Small bellows blow the whistle of a singing bird box. A crank drives their swinging board, and a connecting rod is wanted between the two.

1. With the board at mid stroke, the crank's pin and the board's pin are 34.6 mm apart. Both stand upright, at the same level.
2. Each pin is a steel shoulder 2.5 mm in diameter, with 0.9 mm between the faces that hold the rod. The upper face is a screw head of 4.5 mm.
3. The crank's throw is 2.3 mm and it turns about 9 times a second while the bird sings.
4. Pumping takes about 0.2 N. A jammed board could raise this to about 1 N.
5. Rattle would be heard beside the song, so lost motion should stay under 5 % of the 4.6 mm stroke.

12 a year, used indoors.

The forces are tiny, so fit and wear decide. A flat strap from 0.8 mm brass sheet is enough, and brass runs quietly on steel shoulders. A laser cuts the outline, and the two holes are finished in a jig, which sets their distance at 34.6 mm.

The holes are 2.6 mm on 2.5 mm shoulders. The two clearances add up to 0.2 mm of lost motion, or 4.3 % of the stroke. In height, 0.8 mm of sheet has 0.1 mm of play in the 0.9 mm gap.

Round ends of 4.6 mm leave 1.0 mm of metal about each hole and match the screw heads that keep the link level. Between them the strap narrows to 2 mm to save moving weight. It would buckle only at π² x 110,000 x 0.085 / 34.6² = 77 N, far above a jam.

The part in build123d (millimetres):

```python
"""Pump link."""

from math import atan2, cos, degrees, dist, radians, sin
from build123d import *

EYE = 2.6
LEVER = 0.8
BOSS = 4.6


def polar(radius, angle, centre=(0, 0)):
    return (centre[0] + radius * cos(radians(angle)), centre[1] + radius * sin(radians(angle)))


def bearing(start, end):
    return degrees(atan2(end[1] - start[1], end[0] - start[0]))


def spacing(wheel, pinion):
    return wheel[0] * (wheel[1] + pinion[1]) / 2


GREAT_WHEEL, CAM_PINION = (0.4, 80, -0.3), (0.4, 16, 0.3)
CAM_WHEEL = (0.3, 72, -0.4)
TRAIN_WHEEL = (0.3, 50, -0.4)
PINION = (0.3, 10, 0.4)
FUSEE_AT = (36, -3)
CAMS_AT = polar(spacing(GREAT_WHEEL, CAM_PINION), 155, FUSEE_AT)
THIRD_AT = polar(spacing(CAM_WHEEL, PINION), 125, CAMS_AT)
CRANK_AT = polar(spacing(TRAIN_WHEEL, PINION), 165, THIRD_AT)
BOARD = 4
END_BOARD_X = -22.5
PUMP_GAP = 4.5
PUMP_X = END_BOARD_X - BOARD - PUMP_GAP
CRANK_THROW = 2.3
CRANK_PIN, PUMP_PIN = polar(CRANK_THROW, 80, CRANK_AT), (PUMP_X, 25)


def about(origin, *points):
    return [(p[0] - origin[0], p[1] - origin[1]) for p in points]


def discs(diameter, *points, mode=Mode.ADD):
    with Locations(*points or [(0, 0)]):
        Circle(diameter / 2, mode=mode)


def holes(diameter, *points):
    discs(diameter, *points, mode=Mode.SUBTRACT)


def arm(width, *points, mode=Mode.ADD):
    """A strap with round ends through the points."""
    for a, b in zip(points, points[1:]):
        with Locations(((a[0] + b[0]) / 2, (a[1] + b[1]) / 2)):
            SlotCenterToCenter(dist(a, b), width, rotation=bearing(a, b), mode=mode)


ends = about(CRANK_PIN, CRANK_PIN, PUMP_PIN)
with BuildPart() as link:
    with BuildSketch():
        arm(2, *ends)
        discs(BOSS, *ends)
        holes(EYE, *ends)
    extrude(amount=LEVER)

result = link.part
```
